A robot's battery slides into a well in the hull and is changed in the field. Design its box, open at the rear; a separate cover closes it 70 mm behind the front. Origin: middle of the front face, x forward, y left, z up, mm.

The well ends at x 2.7, where it is 76.4 wide and 47 high, and widens by 1% a side toward its mouth. On its floor, at y 18, stands a rib 3 wide and 8 high, from x −8.3 to the end. It must let the battery home only the right way up.

Two sprung contacts, in a field 8 wide and 22 high, meet pads on the cell pack through the front. They must not take the thrust of a landing on the nose. The pack is 71.6 wide and 41 high, and weighs 440 g; below z −12 it begins only 16 mm behind the front. Rain and mud get into the well, so a foam gasket on its end, 27 x 39 outside, 17 x 29 inside and 4 thick, seals round the contacts on the case's front. We make 120 a year.

A box with a groove, pads and a taper, 120 times a year, suits sintered PA12: no tool, and a tough wall.

The front is 76 x 46.6 mm and the sides grow by 1% toward the rear, as the well's do. The case therefore goes in loosely, and its play shrinks to 0.2 mm a side. A 2.5 mm chamfer round the nose finds the mouth. The walls are 1.8 mm at the front and thicken to 2.5 at the rear, since the room inside is straight.

A groove, 4.6 mm wide and 8.8 high, takes the well's rib. Upside down the groove is in the wrong corner, and the front face meets the rib 8 mm short of home. The groove's own walls reach up to z −12.7 and back to x −11.1, in the room that the pack leaves free.

A window of 8.6 x 22.6 mm lets the contacts reach the pack. Beside it two pads, each 6 x 36 mm, stand 2.3 mm forward, 0.4 short of the well's end. In a landing on the nose they close that gap and carry the pack's weight.

Round the window the front is flat, and squeezes the gasket from 4 to 2.7 mm. That keeps rain and mud out only while the battery is in. The pack's contact field stands in the window with a gap of 0.3 mm all round, so the glue that holds the pack must fill this gap too.

The model, in OpenSCAD:

```openscad
// Battery case. Open at the rear; the origin is the middle of its front face

$fn = 96;
eps = 0.01;

DRAFT = 1 / 100;
WELL_X = 33;  // the well's end, counted from midway between the robot's axles
BATTERY_X = 30.3;  // the case's front, counted likewise
BATTERY_L = 70;
BATTERY_W = 76;
BATTERY_H = 46.6;
BATTERY_WALL = 1.8;
COVER_R = 3.5;
COVER_SIZE = [BATTERY_W + 2 * DRAFT * BATTERY_L, BATTERY_H + 2 * DRAFT * BATTERY_L];  // the case tapers as the well does
CONTACT_SIZE = [8, 22];
// a rib in the well stops an upturned battery 8 short of the contacts
KEY_Y = 18;
KEY_L = 11;
KEY_W = 3;
KEY_H = 8;
NOSE_CHAMFER = 2.5;
BATTERY_PLAY = 0.4;  // between the latched battery's pads and the well's end

// A wall, rib or pocket between two values on each axis.
module block(xs, ys, zs) {
    translate([min(xs), min(ys), min(zs)])
        cube([abs(xs[1] - xs[0]), abs(ys[1] - ys[0]), abs(zs[1] - zs[0])]);
}

// The battery's groove for the well's key, or with a wall what it takes from the cells' room.
module key_groove(wall = 0) {
    half = KEY_W / 2 + 0.8 + wall;
    block([WELL_X - KEY_L - BATTERY_X - 1 - wall, eps],
          [KEY_Y - half, KEY_Y + half],
          [-BATTERY_H, KEY_H + 0.8 + wall - BATTERY_H / 2]);
}

module room() {
    w = BATTERY_W / 2 - BATTERY_WALL;
    h = BATTERY_H / 2 - BATTERY_WALL;
    c = NOSE_CHAMFER / 2;
    rear = -BATTERY_L - BATTERY_WALL;
    difference() {
        hull() {
            block([rear, -BATTERY_WALL - c], [-w, w], [-h, h]);
            block([rear, -BATTERY_WALL], [c - w, w - c], [c - h, h - c]);
        }
        key_groove(BATTERY_WALL);
    }
}

// One long edge of the case: a drafted round that ends in the nose's chamfer.
module corner() {
    front_r = COVER_R - DRAFT * BATTERY_L;
    chamfer_r = front_r + DRAFT * NOSE_CHAMFER;
    rotate([0, 90, 0]) {
        translate([0, 0, -BATTERY_L])
            cylinder(h = BATTERY_L - NOSE_CHAMFER, r1 = COVER_R, r2 = chamfer_r);
        translate([0, 0, -NOSE_CHAMFER])
            cylinder(h = NOSE_CHAMFER, r1 = chamfer_r, r2 = front_r - NOSE_CHAMFER);
    }
}

module shell() {
    hull()
        for (y = [-1, 1], z = [-1, 1])
            translate([0, y * (COVER_SIZE[0] / 2 - COVER_R), z * (COVER_SIZE[1] / 2 - COVER_R)])
                corner();
}

difference() {
    union() {
        difference() {
            shell();
            room();
            key_groove();
        }
        // pads, which take a landing on the nose off the contacts
        for (y = [-26, 26])
            block([-BATTERY_WALL / 2, WELL_X - BATTERY_PLAY - BATTERY_X], [y - 3, y + 3], [-18, 18]);
    }
    cube([3 * BATTERY_WALL, CONTACT_SIZE[0] + 0.6, CONTACT_SIZE[1] + 0.6], center = true);
}
```
